We need 100,000 rear wings a year for a light toy race car that also flies. The wing stands on the tail deck in two recesses, each 3.4 mm wide, 5.1 mm long and 0.3 mm deep, centred 7.8 mm to each side of the centre line. A 1.8 mm hole comes up through the middle of each. Measured from the deck and the line through the recesses, a hinge axis for the rear rotor guards lies 28.3 mm ahead and 1.9 mm up. The guards sweep a radius of 25.3 mm about it, from 20 mm to 71 mm off the centre line, and the wing must stay clear. It may rise 40 mm above the deck. When the toy lands upside down its 70 g can rest on the wing, and knocks at the tips are common.

The wing has to clear the swinging guards, so it stands on two posts with its blade's upper face 17.7 to 22.5 mm above the deck. At the height of the end plates' lower edge the guards pass about 3 mm in front of them.

PP takes knocks by bending, and a 0.8 mm blade keeps it light. The span is 91 mm, so the tips overhang the posts by nearly 38 mm. A spar under the top flap carries that bending and is deepest between the posts. A rib joins each post to the spar, so the load does not enter the thin blade at one point.

The posts taper by 0.7 degrees for the mould and drop into the recesses with 0.15 mm around them, which stops them turning. A 1.4 mm thread-forming screw from below holds each one in a 1.1 mm pilot hole. The end plates are hollowed from below to 0.8 mm walls.

The blade's underside rises toward the tail, so the flat top of each post ends 0.1 mm above it at the post's rear edge. A post 0.2 mm shorter would stop up to 0.1 mm short of the blade along its rear 0.7 mm, on both sides of the rib, and no mould can form that slit. At their front edge, where the blade is lowest, the posts still end 0.15 mm below its upper face.

The part in CadQuery (millimetres):

```python
"""Rear wing, placed as on the toy: the deck is at z = 27.6, the recesses are centred on y = 81.3, and +y points to the tail."""

import math
import cadquery as cq

WALL = 0.8
SCREW_D = 1.4
DECK_Z = 27.6
REAR_BLADE = [(77.4, 45.3), (84.4, 46.1), (85, 47.2), (88.2, 47.8), (88.8, 48.9), (92.6, 50.1)]      # upper face (y, z)
REAR_PLATE = [(76.8, 43.8), (93.2, 43.8), (92.6, 56.7), (90.4, 56.7), (77.2, 48.9)]
REAR_PLATE_CORE = [(77.6, 42), (92.4, 42), (91.8, 55.3), (90.2, 55.3), (78, 48.2)]
REAR_PLATE_X, REAR_PLATE_LINE = (42.2, 45.6), [(80, 45), (92.6, 49.2)]
PLATE_DRAFT, PLATE_CORNER = 0.8, 0.5
REAR_NOTCHES = [[(7.5, 92.8), (6.2, 90.6)], [(5.9, 77.2), (3.3, 78.9)]]      # in the top flap and in the leading edge: mouth and root (x, y)
POST_X, POST_Y, POST_W, POST_L = 7.8, 81.3, 3.5, 5.2
POST_FOOT_Z = DECK_Z - 0.3
REAR_SPAR_Y, REAR_SPAR_Z, SPAR_T = 90, (44, 46.4), 0.9      # its lower edge in the middle and at the tips


def on_line(line, at):
    (a, u), (b, v) = line
    return u + (v - u) * (at - a) / (b - a)


def lean(degrees):
    return math.tan(math.radians(degrees))


def outline(points, blends=None):
    """A closed outline whose corners are blended over the given lengths; 0 leaves a corner sharp."""
    points, edges = [cq.Vector(*p) for p in points], []
    blends = blends or [0] * len(points)
    ends = [[p + (q - p).normalized() * min(blend, 0.46 * (q - p).Length) for q in (points[k - 1], points[(k + 1) % len(points)])]
            for k, (p, blend) in enumerate(zip(points, blends))]
    for k, (a, b) in enumerate(ends):
        if blends[k]:
            edges.append(cq.Edge.makeBezier([a, points[k], b]))
        edges.append(cq.Edge.makeLine(b, ends[(k + 1) % len(ends)][0]))
    return cq.Wire.assembleEdges(edges)


def loft(*sections):
    return cq.Workplane(obj=cq.Solid.makeLoft(list(sections), True))


def normals(line):
    return [((a[1] - b[1]) / math.dist(a, b), (b[0] - a[0]) / math.dist(a, b)) for a, b in zip(line, line[1:])]


def moved_left(line, depths):
    """An open polyline with each side moved to its left."""
    n = normals(line)
    out = [(line[0][0] + n[0][0] * depths[0], line[0][1] + n[0][1] * depths[0])]
    for p, a, b, s, t in zip(line[1:], n, n[1:], depths, depths[1:]):
        det = a[0] * b[1] - a[1] * b[0]
        out.append((p[0] + (s * b[1] - t * a[1]) / det, p[1] + (t * a[0] - s * b[0]) / det))
    return [*out, (line[-1][0] + n[-1][0] * depths[-1], line[-1][1] + n[-1][1] * depths[-1])]


def across(points, x0=-80, x1=80):
    """A side profile (y, z), drawn from x0 to x1."""
    return cq.Workplane("YZ", origin=(x0, 0, 0)).polyline(points).close().extrude(x1 - x0)


def below(line, x0=-80, x1=80, to=-10):
    """All that lies between a side line (y, z) and the height to."""
    return across([*line, (line[-1][0], to), (line[0][0], to)], x0, x1)


def pilot(x, y, mouth, end):
    """A screw's pilot hole with its lead-in."""
    r = round(0.8 * SCREW_D, 1) / 2
    return (
        cq.Workplane("XZ", origin=(x, y, 0))
        .polyline([(0, mouth - 0.3), (r + 0.55, mouth - 0.3), (r, mouth + 0.25), (r, end), (0, end)])
        .close()
        .revolve(360, (0, 0, 0), (0, 1, 0))
    )


def about(middle, size):
    return middle - size / 2, middle + size / 2


def wing_post(foot, top):
    """A post of the rear wing."""
    sections = []
    for z in (foot, top):
        less = (REAR_BLADE[0][1] - z) * lean(0.7)
        (x0, x1), (y0, y1) = about(POST_X, POST_W - 2 * less), about(POST_Y, POST_L - 2 * less)
        sections.append(outline([(x0, y0, z), (x1, y0, z), (x1, y1, z), (x0, y1, z)], (0.5, 1.4, 1.4, 0.5)))
    return loft(*sections)


def plate_face(profile, x, line, way, blends=None):
    """A side profile on a plane through the line (y, z) at x, which leans outward above it (way 1) or below it (-1)."""
    return outline([(x + way * lean(PLATE_DRAFT) * (z - on_line(line, y)), y, z) for y, z in profile], blends)


def beside_plate(x, line):
    """The room under a blade, up to its end plate."""
    frame = [(line[0][0] - 20, 0), (line[1][0] + 20, 0), (line[1][0] + 20, 70), (line[0][0] - 20, 70)]
    return loft(outline([(0, y, z) for y, z in frame]), plate_face(frame, x, line, -1))


def plate_core(core, x):
    level = [(0, core[0][1]), (1, core[0][1])]
    return loft(plate_face(core, x[0] + WALL + 0.05, level, 1), plate_face(core, x[1] - WALL + 0.02, level, -1))


def end_plate(profile, x, line):
    """Drafted both ways from the line along which the blade meets it."""
    level, blends = [(0, profile[0][1]), (1, profile[0][1])], [PLATE_CORNER * (z > profile[0][1]) for _, z in profile]
    plate = loft(plate_face(profile, x[0], line, 1, blends), plate_face(profile, x[1], level, -1, blends))
    return plate.cut(beside_plate(x[0], line))


def spar_section(x, y, low, top):
    wide = SPAR_T / 2 + (top - low) * lean(0.8)
    return outline([(x, y - SPAR_T / 2, low), (x, y + SPAR_T / 2, low), (x, y + wide, top), (x, y - wide, top)])


def rear_blade_underside(rise=0.0):
    under = moved_left(REAR_BLADE, [rise - WALL] * (len(REAR_BLADE) - 1))
    return [(REAR_BLADE[0][0], under[0][1] - 0.3 * (not rise)), *under[1:-1], (REAR_BLADE[-1][0], under[-1][1] - 0.1)]


root = on_line(REAR_BLADE[:2], POST_Y) - 0.5
wing = across([*REAR_BLADE, *rear_blade_underside()[::-1]], *about(0, 2 * REAR_PLATE_X[0] + 1))
for side in REAR_NOTCHES:
    notch = (
        cq.Workplane("XY", origin=(0, 0, REAR_PLATE[0][1]))
        .polyline([*side, *((-x, y) for x, y in side[::-1])])
        .close()
        .extrude(10, both=True)
    )
    wing = wing.cut(notch)

plate = end_plate(REAR_PLATE, REAR_PLATE_X, REAR_PLATE_LINE)
post = wing_post(POST_FOOT_Z, root + 0.05)      # its flat top ends inside the sloping blade, at the rear edge too
web = across([(POST_Y - 3.2, root - 0.3), (POST_Y - 2, root + 0.9), (POST_Y + 3.6, root + 1.5), (POST_Y + 3.6, root)], *about(POST_X, 1.6))
for shape in (plate, post, web):
    wing = wing.union(shape).union(shape.mirror("YZ"))

# the spar under the top flap, and a rib from each post to it
spar = loft(*(spar_section(x, REAR_SPAR_Y, REAR_SPAR_Z[abs(x) > POST_X + 4], on_line(REAR_BLADE[-2:], REAR_SPAR_Y) - 0.5)
              for x in (-REAR_PLATE_X[0] - 0.4, -POST_X - 4, POST_X + 4, REAR_PLATE_X[0] + 0.4)))
rib_z, rib_l = (REAR_SPAR_Z[0] + 0.1, 50), REAR_SPAR_Y - POST_Y
wider = 2 * (rib_z[1] - rib_z[0]) * lean(0.6)
rib = (
    cq.Workplane("XY", origin=(POST_X, (POST_Y + REAR_SPAR_Y) / 2, rib_z[0]))
    .rect(SPAR_T, rib_l)
    .workplane(offset=rib_z[1] - rib_z[0])
    .rect(SPAR_T + wider, rib_l + wider)
    .loft(ruled=True)
    .intersect(below(rear_blade_underside(WALL / 2), to=40))
)
wing = wing.union(spar).union(rib).union(rib.mirror("YZ"))

for tool in (plate_core(REAR_PLATE_CORE, REAR_PLATE_X), pilot(POST_X, POST_Y, POST_FOOT_Z, POST_FOOT_Z + 4.8)):
    wing = wing.cut(tool).cut(tool.mirror("YZ"))

result = wing
```
